- Plug-on board for an Uno R3 microcontroller board. It carries the knobs and servo connections of a small robot arm.
- Datum: the Uno board's corner; x from its USB end, y from the side facing the user. The Uno measures 68.6 × 53.4 mm.
- Header rows, 2.54 mm pitch: at y = 2.54, eight ways centred at x = 36.8 and six at 57.2; at y = 50.8, ten at 30.2 and eight at 54.6. Pins are 0.64 mm square.
- The Uno's USB socket (x up to 9.7, y from 32 to 44) ends 0.2 mm below this board.
- The Uno's barrel jack (x up to 12.6, y from 3 to 12) ends 0.2 mm below it too. Its top is round, with a radius of 4.3 mm about a line at y = 7.6, 4.5 mm below this board; its square front plate, x up to 1.7, all but touches the board.
- To carry: four potentiometers, 16.8 mm wide, shafts toward the user, three flat terminals each at 5 mm pitch, 1 mm wide; four three-pin servo headers; a 5.5 × 2.1 mm supply jack with flat pins; a two-way screw terminal, 5 mm pitch, 1 mm pins; a two-pin jumper; a six-way radio socket.
- 5 V, 2 A; 5,000 a year.

The potentiometers settle the layout. Four of them, 16.8 mm wide, just fill the user's side: at 17 mm pitch they leave 0.2 mm between them and take 67.8 mm. The board is 67.5 mm long and as wide as the Uno, so it covers its neighbour without growing past it.

It is an ordinary printed circuit board, 1.6 mm FR4, drilled and routed by a board house.

The servo headers stand in a row at y = 43.5 mm, 6 mm apart, which leaves 3.5 mm between plugs. That is too narrow for fingertips, so a plug is gripped by its two ends, which stand free. Jack and screw terminal sit at the USB end, so the supply comes in beside the USB lead. No solder tail may stand over the USB socket, so their holes and the jumper's lie around it. Two tails of the first potentiometer stand over the Uno's barrel jack: they reach 1.2 mm below the board and pass the jack's round flank with 0.7 mm to spare.

Square pins of 0.64 mm measure 0.9 mm across corners and get 1.0 mm holes. The potentiometers get 1.2 mm, the terminal 1.3 mm, and the jack's flat pins have slots of 3 × 1 mm. Two rows of 15 spare holes fill the middle.

The model, in FreeCAD:

```python
"""Knob shield."""

import FreeCAD as App
import Part
from FreeCAD import Vector

UNO_W = 53.4
BOARD_T = 1.6
PITCH = 2.54
STRIPS = [(14.5 * PITCH, PITCH, 8), (22.5 * PITCH, PITCH, 6),  # middle and ways: power, analogue
          (21.5 * PITCH, 20 * PITCH, 8), (11.9 * PITCH, 20 * PITCH, 10)]  # D0 to D7, D8 to SCL
SHIELD_FROM, SHIELD_TO, SHIELD_CORNER = 1, 68.5, 1
POT_SPOTS = [(9.5 + 17 * k, 11.5) for k in range(4)]
POT_PITCH = 5
HEADER_SPOTS = [(21 + 6 * k, 43.5) for k in range(4)]  # claw, elbow, shoulder, yaw
JACK_SPOT, TERMINAL_SPOT, JUMPER_SPOT, RADIO_SPOT = (12, 27), (7.5, 48), (13.5, 36), (63.5, 29)
SPARE_ROWS, SPARE_WAYS = [(38, 28 + k * 3 * PITCH) for k in (-1, 1)], 15  # two rows of pads that stay empty
JACK_PINS = [(0, 0, 1, 3), (-6, 0, 1, 3), (-3, -4.7, 3, 1)]  # place and slot: centre, sleeve, switch
TERMINAL_PITCH = 5
PIN_HOLE, POT_HOLE, TERMINAL_HOLE = 1, 1.2, 1.3


def row(count, pitch=PITCH):
    return [((k - (count - 1) / 2) * pitch, 0) for k in range(count)]


def hole(x, y, d):
    return Part.makeCylinder(d / 2, BOARD_T + 2, Vector(x, y, -1))


def slot(x, y, w, h):
    r = min(w, h) / 2
    a = max(w, h) / 2 - r
    outline = Part.Wire([
        Part.LineSegment(Vector(-a, -r, 0), Vector(a, -r, 0)).toShape(),
        Part.Arc(Vector(a, -r, 0), Vector(a + r, 0, 0), Vector(a, r, 0)).toShape(),
        Part.LineSegment(Vector(a, r, 0), Vector(-a, r, 0)).toShape(),
        Part.Arc(Vector(-a, r, 0), Vector(-a - r, 0, 0), Vector(-a, -r, 0)).toShape(),
    ])
    cutter = Part.Face(outline).extrude(Vector(0, 0, BOARD_T + 2))
    angle = 90 if h > w else 0
    cutter.Placement = App.Placement(Vector(x, y, -1), App.Rotation(Vector(0, 0, 1), angle))
    return cutter


board = Part.makeBox(SHIELD_TO - SHIELD_FROM, UNO_W, BOARD_T, Vector(SHIELD_FROM, 0, 0))
corners = [e for e in board.Edges if abs(e.CenterOfMass.z - BOARD_T / 2) < 1e-6]
board = board.makeFillet(SHIELD_CORNER, corners)

holes = []
for x, y, ways in [*STRIPS, (*JUMPER_SPOT, 2), *[(x, y, SPARE_WAYS) for x, y in SPARE_ROWS]]:
    holes += [hole(x + dx, y + dy, PIN_HOLE) for dx, dy in row(ways)]
for spots, ways in ((HEADER_SPOTS, 3), ([RADIO_SPOT], 6)):
    # these rows run along y
    holes += [hole(x + dy, y + dx, PIN_HOLE) for x, y in spots for dx, dy in row(ways)]
for spots, pins, d in ((POT_SPOTS, row(3, POT_PITCH), POT_HOLE), ([TERMINAL_SPOT], row(2, TERMINAL_PITCH), TERMINAL_HOLE)):
    holes += [hole(x + dx, y + dy, d) for x, y in spots for dx, dy in pins]
for x, y, w, h in JACK_PINS:
    holes.append(slot(JACK_SPOT[0] + x, JACK_SPOT[1] + y, w, h))

result = board.cut(holes)
Part.show(result)
```
